The flat inner face of a toy robot's right shin needs a trim panel that looks like vented armour and runs back past the shell toward the heel. With depths taken from the robot's middle, the shell's face is at 17.6 mm and its wall is 1.6 mm thick; it has 2 mm through holes at 8.6 mm ahead of the crank axle and 27 mm above the floor, and at 9.6 mm behind and 24 mm above. On the body side, a leg link and a moving post reach out to depth 15.6 mm at heights above 23 mm, and the foot has a block up to 4.6 mm high. The panel is pushed on by a child and carries no load but handling. Plan for 200,000 a year.

Space toward the body sets the thickness. At 1.6 mm the panel's face stands at depth 16 mm, which leaves 0.4 mm to the link. Raised ribs are wanted for the armour look, so the four of them sit low on the panel, below the link and above the foot's block, where standing 0.7 mm proud is harmless.

Two 2 mm pegs fit the shell's holes and grip by narrow lands that crush by 0.1 mm. They end flush with the inside of the wall, so they grip over most of its thickness.

Four slanted windows make the vents. They go straight through, so the mould forms them without slides, and they save some plastic.

The panel is injection moulded in coloured ABS and needs no paint. It parts at the hidden face, and a 0.5 mm chamfer softens the visible edge.

The model, in CadQuery:

```python
"""Right side plate."""

import math
import cadquery as cq

DRAFT = math.tan(math.radians(1))
LEAD_IN = 0.3
CRUSH, LAND = 0.1, 0.3  # a fixed peg grips by lands of this width, which overlap by CRUSH on the diameter and give to size
CORE_PLAY = 0.1  # between the lands it is so much clear
PEG = 2.0
THIGH_X = (19.3, 21.9)
SHIN_INNER = 17.6
PLATE_PEGS = [(-8.6, 27), (9.6, 24)]
PLATE_X = (16, SHIN_INNER)
PLATE = [(-14.6, 35, 2), (-11, 38.1, 2), (-4.6, 37.4), (10, 32.6), (22.5, 23, 2), (25.8, 7.8, 1), (9, 4.8), (-5.4, 3.9, 0.8), (-8, 5.8, 0.8)]
PLATE_WINDOWS = [[(-10.4, 32.6, 1), (-9.5, 28.9, 1), (1, 26.3), (1, 30.1)], [(-8, 24.4, 1), (-7.3, 21.2, 1), (0.6, 19), (0, 22.6)],
                 [(10.2, 20.4), (11, 16.7), (18.6, 14.7, 1), (18, 18.4, 1)], [(-5.7, 16.6, 1), (-4.9, 13.2, 1), (12.6, 10.2), (14.8, 12)]]
PLATE_RIBS, PLATE_RIB_SIZE = [(6.2, 8.6), (12, 8.6), (9.2, 6.3), (15, 7.2)], (5, 1.5)


def sketch(x, corners):
    """A wire from its corners, each rounded by its own radius."""
    spots = [cq.Vector(c[0], c[1]) for c in corners]
    ends = []
    for k, corner in enumerate(corners):
        here = spots[k]
        if len(corner) < 3:
            ends.append((here,))
            continue
        back = (spots[k - 1] - here).normalized()
        on = (spots[(k + 1) % len(spots)] - here).normalized()
        half = back.getAngle(on) / 2
        run, rise = corner[2] / math.tan(half), corner[2] / math.sin(half) - corner[2]
        ends.append((here + back * run, here + (back + on).normalized() * rise, here + on * run))

    wire = cq.Workplane("YZ", origin=(x, 0, 0)).moveTo(ends[0][0].x, ends[0][0].y)
    for k, end in enumerate(ends):
        if k > 0:
            wire = wire.lineTo(end[0].x, end[0].y)
        if len(end) == 3:
            wire = wire.threePointArc((end[1].x, end[1].y), (end[2].x, end[2].y))
    return wire.close().val()


def inset(corners, by):
    """The outline moved inward by so much."""
    spots = [cq.Vector(c[0], c[1]) for c in corners]
    turn = math.copysign(1, sum(a.cross(b).z for a, b in zip(spots, spots[1:] + spots[:1])))
    moved = []
    for k, corner in enumerate(corners):
        a, b = (spots[k] - spots[k - 1]).normalized(), (spots[(k + 1) % len(spots)] - spots[k]).normalized()
        spot = spots[k] + cq.Vector(-a.y - b.y, a.x + b.x) * (turn * by / (1 + a.dot(b)))
        moved.append((spot.x, spot.y, *(max(r - by * math.copysign(1, turn * a.cross(b).z), 0.1) for r in corner[2:])))
    return moved


def capsule(at, length, width, angle=0):
    c, s = math.cos(math.radians(angle)), math.sin(math.radians(angle))
    u, v = length / 2, width / 2
    return [(at[0] + p * c - q * s, at[1] + p * s + q * c, 0.42 * width) for p, q in [(-u, -v), (u, -v), (u, v), (-u, v)]]


def pad(corners, start, end, edge=0):
    """A drafted extrusion, widest at its start, with a chamfer round its end."""
    lean, way = abs(end - start) * DRAFT, math.copysign(1, end - start)
    wires = [sketch(start, corners)]
    if edge:
        wires.append(sketch(end - way * edge, inset(corners, lean)))
    wires.append(sketch(end, inset(corners, lean + edge)))
    return cq.Workplane(obj=cq.Solid.makeLoft(wires, True))


def peg(at, d, start, end):
    """A straight pin with a lead-in at its end."""
    return cq.Workplane("YZ", origin=(start, *at)).circle(d / 2).extrude(end - start).faces(">X").edges().chamfer(LEAD_IN)


def ribbed(at, d, start, end):
    """A peg that grips a hole of diameter d by four lands."""
    base = cq.Workplane("YZ", origin=(start, *at))
    cross = base.rect(2 * d, LAND).extrude(end - start).union(
        cq.Workplane("YZ", origin=(start, *at)).rect(LAND, 2 * d).extrude(end - start)
    )
    lands = peg(at, d + CRUSH, start, end - 0.05).intersect(cross)
    return peg(at, d - CORE_PLAY, start, end).union(lands)


def make_left_side_plate():
    plate = pad(PLATE, PLATE_X[1], PLATE_X[0], 0.5)
    for window in PLATE_WINDOWS:
        plate = plate.cut(pad(window, PLATE_X[0] - 0.1, PLATE_X[1] + 0.1))
    for at in PLATE_RIBS:
        plate = plate.union(pad(capsule(at, *PLATE_RIB_SIZE, 6), PLATE_X[0] + 0.5, PLATE_X[0] - 0.7, 0.3))
    for at in PLATE_PEGS:
        plate = plate.union(ribbed(at, PEG, PLATE_X[1] - 0.5, THIGH_X[0] - 0.1))
    return plate


piece = make_left_side_plate()

result = piece.mirror("YZ")
```
